A curved window in the lid of a spin processor must not let spray out round its edge. The clear pane, 3 mm thick, lies flat on the plastic lid and is held by 16 M3 screws up to 98 mm apart. Inside the ring of screws the lid has a closed groove, 3.2 mm wide and 2 mm deep. From the window's centre of curvature, the groove's centre line follows radii of 189.5 and 284.5 mm; its straight ends lie 11.5 mm inside lines drawn 59° to either side of the middle, and its corners have a 5 mm radius. As the lid warms it may slide up to 0.6 mm under the pane. The seal meets deionised water at 60 °C and TMAH developer. Build rate: 20 a year, one seal each.

The pane is thin and its screws are up to 98 mm apart, so a stiff seal would bow it between them. I chose closed-cell EPDM sponge: it is soft, takes up hardly any liquid, and stands hot water and dilute alkali.

The section is 3 × 3 mm. In the 2 mm groove it stands 1 mm proud, and the pane presses it flush, a squeeze of one third. Solid rubber of that section couldn't do this: its 9 mm² would have to fit into 3.2 × 2 = 6.4 mm², and rubber hardly changes its volume. Sponge does, and it also gives sideways when the lid slides.

At 3 mm wide it drops into the groove with 0.1 mm a side. It is cut by laser from 3 mm sheet as one closed loop in the groove's own shape. So there is no glued joint to leak, no corner is stretched, and 20 a year need no die.

CAD program (CadQuery, mm):

```python
"""Arc window seal."""

import math
import cadquery as cq

ARC_WINDOW = (178, 296)
ARC_ANGLE = 59
ARC_SEAL = 3
ARC_SEAL_LAP = 11.5


def arc_outline(lap, height, corner=3.5):
    """The arc window, drawn in by lap all round."""
    apex = -lap / math.sin(math.radians(ARC_ANGLE))
    x = 2 * ARC_WINDOW[1] * math.cos(math.radians(ARC_ANGLE - 90))
    y = 2 * ARC_WINDOW[1] * math.sin(math.radians(ARC_ANGLE - 90))
    sector = (
        cq.Workplane("XY")
        .polyline([(0, apex), (-x, apex + y), (x, apex + y)])
        .close()
        .extrude(height)
    )
    return (
        cq.Workplane("XY")
        .circle(ARC_WINDOW[1] - lap)
        .circle(ARC_WINDOW[0] + lap)
        .extrude(height)
        .intersect(sector)
        .edges("|Z")
        .fillet(corner)
    )


def arc_track(width, height):
    outer, inner = (
        arc_outline(ARC_SEAL_LAP - side * width / 2, height, 5 + side * width / 2)
        for side in (1, -1)
    )
    return outer.cut(inner)


result = arc_track(ARC_SEAL, ARC_SEAL)
```
